The free end of a folding machine door runs along a track on the front sill. This part joins the door's pivot pin to the track rollers.

- Datum: the track's mid-height, the sill's front face, and the line where the two doors meet.
- The track's head is 48 mm high with vee edges, and its front is 26 mm ahead of the sill.
- Bought vee rollers, 24 mm across with hubs tapped M6, run above and below it, their axes 33 mm from mid-height. Their hubs end 33 mm ahead of the sill.
- The pivot is a shoulder screw with an M8 thread. It stands upright, 10 mm behind the sill's face and 30 mm from the meeting line, which the part may not cross.
- The sill's top is at +40 mm; the door's bush ends at +57 mm.
- At full opening the part meets a rubber stop, 16 mm across and 15 mm high, on the sill's top, 18 mm behind its face.
- Up to 100 N rests on the pivot. Wet, with slurry.
- 60 a year, half for each hand.

An angle fits this job: one leg stands in front of the track and takes the rollers, the other reaches back over the sill to the pivot. I saw it from 120 x 70 x 10 extruded aluminium angle, 106 mm long, so only holes are left to make. Anodising suits the wet.

The upright leg's back lies on the hub ends, 33 mm ahead of the sill and 7 mm clear of the track. Four M6 clearance holes, 52 mm apart along the track, keep the part from tilting.

The top leg lies from +46 to +56 mm. That leaves 6 mm above the sill and 1 mm under the bush. It reaches 27 mm behind the sill's face, so it covers the full width of the rubber stop. Its 10 mm gives the M8 screw a full thread. Bending is slight: 100 N x 43 mm on 106 x 10 mm is about 2.4 MPa.

There are two pivot holes, 29 mm either side of the middle, so one part serves both doors.

The part in build123d (millimetres):

```python
"""Slider. x counts from its own middle, which stands 59 mm from the line where the doors meet; y from the sill's front face; z from the track's mid-height."""

from build123d import *

UP = (0, 0, 1)
FRONT = (0, -1, 0)
BOTH = (-1, 1)
CUT = Mode.SUBTRACT
HANGING = (Align.CENTER, Align.CENTER, Align.MAX)
CLEARANCE = {3: 3.4, 4: 4.5, 5: 5.5, 6: 6.6, 8: 9, 10: 11}
COUNTERBORE = {4: 8, 5: 9.5, 6: 11, 8: 14.5, 10: 18}
THIN = 1.5
FRONT_Y = -240
STILE_D = 20
SILL_Y = FRONT_Y + THIN
TRACK_Z = 580
TRACK_HEAD = (12, 48)
SLIDER_W, SLIDER_H, SLIDER_D, SLIDER_T, SLIDER_X, SLIDER_TOP, SLIDER_OFF = 106, 120, 70, 10, 59, 636, 33
TYRE_D = 24
TYRE_VEE = 3
DOOR_ROLLER_SPAN = 52
PIVOT_X = 30
PIVOT_Y = FRONT_Y + THIN + STILE_D / 2


def span(size, middle=0):
    return middle - size / 2, middle + size / 2


def box(x, y, z, mode=Mode.ADD):
    with Locations((sum(x) / 2, sum(y) / 2, sum(z) / 2)):
        Box(abs(x[1] - x[0]), abs(y[1] - y[0]), abs(z[1] - z[0]), mode=mode)


def seats(way, points):
    """Where screw heads bear; way points out of the work."""
    return [Location(Plane(p, z_dir=way)) for p in points]


def on(frames, places):
    return [frame * place for frame in frames for place in places]


def drill(places, d, depth, start=0):
    with Locations(*on(places, [Pos(0, 0, -start)])):
        Cylinder(d / 2, depth, align=HANGING, mode=CUT)


def clear(places, m, grip, sunk=0):
    """Clearance holes, counterbored by sunk."""
    drill(places, CLEARANCE[m], grip)
    if sunk:
        drill(places, COUNTERBORE[m], sunk, -sunk)


DOOR_ROLLERS = seats(FRONT, [(x, -SLIDER_OFF, z) for z in span(TRACK_HEAD[1] + TYRE_D - 2 * TYRE_VEE) for x in span(DOOR_ROLLER_SPAN)])
DOOR_ROLLER_SCREWS = on(DOOR_ROLLERS, [Pos(0, 0, SLIDER_T)])

face, top = -SLIDER_OFF - SLIDER_T, SLIDER_TOP - TRACK_Z
with BuildPart() as slider:
    box(span(SLIDER_W), (face, -SLIDER_OFF), (top - SLIDER_H, top))
    box(span(SLIDER_W), (face, face + SLIDER_D), (top - SLIDER_T, top))
    clear(DOOR_ROLLER_SCREWS, 6, SLIDER_T)
    drill(seats(UP, [(s * (SLIDER_X - PIVOT_X), PIVOT_Y - SILL_Y, top) for s in BOTH]), 8, SLIDER_T)

result = slider.part
```
